- Ties the left and right corner castings of a cargo drone's centre frame, at the front and at the rear.
- Datum: the beam's middle; x runs along it.
- The castings' shoulders stand at x = ±92 mm. From each, a lug 26.15 wide, 70.6 high and 70 long reaches inward. Each lug has M6 threads in its outer side at mid height, 14 and 54 mm from the shoulder.
- An electrical case hangs under the front beam. Its roof is 38.1 mm below the datum and has M6 threads at x = ±12 mm. These screws can only be driven from above.
- Load: 800 N of thrust at each arm's end bends the beam upright with about 550 N m.
- Outdoors, in rain.
- 4,000 a year.

The lugs want a closed rectangular section, and 6061-T6 tube of 31.75 × 76.2 × 2.4 mm is stock. It leaves 26.95 × 71.4 mm inside: 0.8 mm over the lug's width and height, room for epoxy and the tube's tolerance. So the piece is only sawn to 184 mm, drilled and anodised.

Four 6.6 mm holes in the outer face take the lug screws. Under the middle, two more take the case's screws, whose heads sit inside the tube. Above each is an 11 mm hole, which lets a 10 mm M6 head and its key pass. The lugs end at ±22 mm, so the heads at ±12 have room.

These holes make the weakest section, with about 7,600 mm³ left. 550 N m put 72 MPa there. Even three times that at a hole's edge stays below the alloy's yield.

CAD program (FreeCAD, mm):

```python
"""Cross beam."""

import FreeCAD as App
import Part
from FreeCAD import Vector

Y = Vector(0, 1, 0)
Z = Vector(0, 0, 1)
SIDES = (1, -1)
CLEAR = {3: 3.4, 4: 4.5, 5: 5.5, 6: 6.6, 8: 9.0}

BEAM_W, BEAM_H, BEAM_WALL = 31.75, 76.2, 2.4  # stock tube, 1 1/4 x 3 inch
CROSS_BEAM = (200, 92)
LUG_SCREWS = (14, 54)  # from the beam's end
CASE_BOLT = 12


def drilled(at, way, d, depth):
    return Part.makeCylinder(d / 2, depth, Vector(*at), way)


def cleared(at, way, size, depth):
    return drilled(at, way, CLEAR[size], depth)


def beam_holes(half):
    """A beam lies along x, its outer face toward +y."""
    holes = [cleared((s * (half - at), BEAM_W / 2, 0), -Y, 6, BEAM_WALL + 2) for s in SIDES for at in LUG_SCREWS]
    holes += [cleared((s * CASE_BOLT, 0, -BEAM_H / 2), Z, 6, BEAM_WALL + 1) for s in SIDES]
    holes += [drilled((s * CASE_BOLT, 0, BEAM_H / 2), -Z, 11, BEAM_WALL + 1) for s in SIDES]
    return holes


half = CROSS_BEAM[1]

x, y, t = BEAM_W / 2, BEAM_H / 2, BEAM_WALL
outer = Part.makeBox(2 * half, 2 * x, 2 * y, Vector(-half, -x, -y))
inner = Part.makeBox(2 * half + 2, 2 * (x - t), 2 * (y - t), Vector(-half - 1, t - x, t - y))
beam = outer.cut(inner)

result = beam.cut(beam_holes(half))
Part.show(result)
```
